Six cables, 4 to 7.5 mm thick, must leave a steered drive wheel's carrier without touching its tyre. Heights are from the underside of the carrier's turntable, the rest from the steering axis, in mm.

- Three cables arrive from the front and three from the rear, above the tyre. All leave upward along the steering axis.
- Tyre: 50 wide, its top 23 below the turntable.
- Wheel cheeks: inner faces 30 either side.
- Turntable: M4 threads at ±66 along and ±24.5 across; a central opening of 92.
- Above it, a fixed ring with a 40 bore lies at heights 19 to 41. The carrier turns ±90° inside it.
- The cables must stay guided until they are past a plate whose top is at 49.
- Yearly need: 40.

The cables need a flat tunnel over the tyre and a round pipe through the ring, joined without an edge. Printed in PA12 powder, both are one piece; 40 a year would not pay for a mould.

The tunnel is 146 mm long, 38 wide and 16 deep, with 2 mm walls. Its floor stays 7 mm above the tyre, and it is open at both ends for the two groups of cables. Inside it measures 34 by 11 mm, which passes the 7.5 mm cable. A flange, 58 mm wide and 3 thick, fits between the cheeks and takes four M4 screws.

A funnel narrows the outlet to a 33 mm bore over 15 mm of height. The pipe is 37 mm outside, which leaves 1.5 mm all round in the ring as the carrier turns. It ends at 65 mm, well past the plate. The bore is bevelled at the top, where the cables bend away.

The opening in the tunnel's 3 mm roof ends 24 mm before and behind the steering axis, just where the cables bend upward. Cut square, it could chafe them, so its lower edge is rounded to a 2 mm radius.

The part in FreeCAD (millimetres):

```python
"""Cable duct. Hangs under the turntable, from z = 0: a tunnel over the tyre, and a pipe up through the fixed ring."""

import FreeCAD as App
import Part
from FreeCAD import Vector

UP = Vector(0, 0, 1)
DOWN = Vector(0, 0, -1)
SIDES = (-1, 1)
CLEAR = {3: 3.4, 4: 4.5, 5: 5.5, 6: 6.6, 8: 9, 10: 11}  # ISO 273, medium
TABLE_Z = 173
STRAP_SCREW_Y = 24.5
DUCT, DUCT_WALL, DUCT_FLANGE, DUCT_SCREW_X = (146, 38, 16), 2, (58, 3), 66  # keeps the cables off the tyre
DUCT_BORE = 33
DUCT_MOUTH = (48, 15)
DUCT_TOP = 238
DUCT_ROUND = 2  # on the roof's opening, where the cables bend upward


def corners(across, along, middle=(0, 0)):
    return [(middle[0] + s * across / 2, middle[1] + t * along / 2) for s in SIDES for t in SIDES]


def level(points, z):
    return [Vector(x, y, z) for x, y in points]


def hanging(length, width, height, z=0):
    """A box centred on the z axis, its top at the given height."""
    return Part.makeBox(length, width, height, Vector(-length / 2, -width / 2, z - height))


def holes(d, points, depth, way=DOWN):
    """Holes that start at the points and run the given way."""
    return [Part.makeCylinder(d / 2, depth, p, way) for p in points]


def turned(profile):
    """A piece revolved about z from (radius, z) points."""
    points = [Vector(r, 0, z) for r, z in profile]
    return Part.Face(Part.makePolygon(points + points[:1])).revolve(Vector(0, 0, 0), UP, 360)


DUCT_SCREWS = corners(2 * DUCT_SCREW_X, 2 * STRAP_SCREW_Y)

(long, wide, deep), wall, top = DUCT, DUCT_WALL, DUCT_TOP - TABLE_Z
bore, mouth, flare = DUCT_BORE / 2, DUCT_MOUTH[0] / 2, DUCT_MOUTH[1]

duct = hanging(long, *DUCT_FLANGE).fuse(hanging(*DUCT)).removeSplitter()
duct = duct.cut(hanging(long, wide - 2 * wall, deep - wall - DUCT_FLANGE[1], -DUCT_FLANGE[1]))

opening = Part.makeCylinder(mouth, DUCT_FLANGE[1], Vector(0, 0, -DUCT_FLANGE[1]))
opening = opening.common(hanging(long, wide - 2 * wall, DUCT_FLANGE[1]))
duct = duct.cut(opening).removeSplitter()

# the opening's lower edge
lower_edge = [
    e for e in duct.Edges
    if isinstance(e.Curve, Part.Circle) and abs(e.CenterOfMass.z + DUCT_FLANGE[1]) < 0.001
]
duct = duct.makeFillet(DUCT_ROUND, lower_edge)

pipe = turned([(mouth, 0), (mouth + wall, 0), (bore + wall, flare), (bore + wall, top), (bore + 1, top), (bore, top - 2), (bore, flare)])
duct = duct.fuse(pipe).removeSplitter()
duct = duct.cut(holes(CLEAR[4], level(DUCT_SCREWS, 0), DUCT_FLANGE[1]))

result = duct
Part.show(result)
```
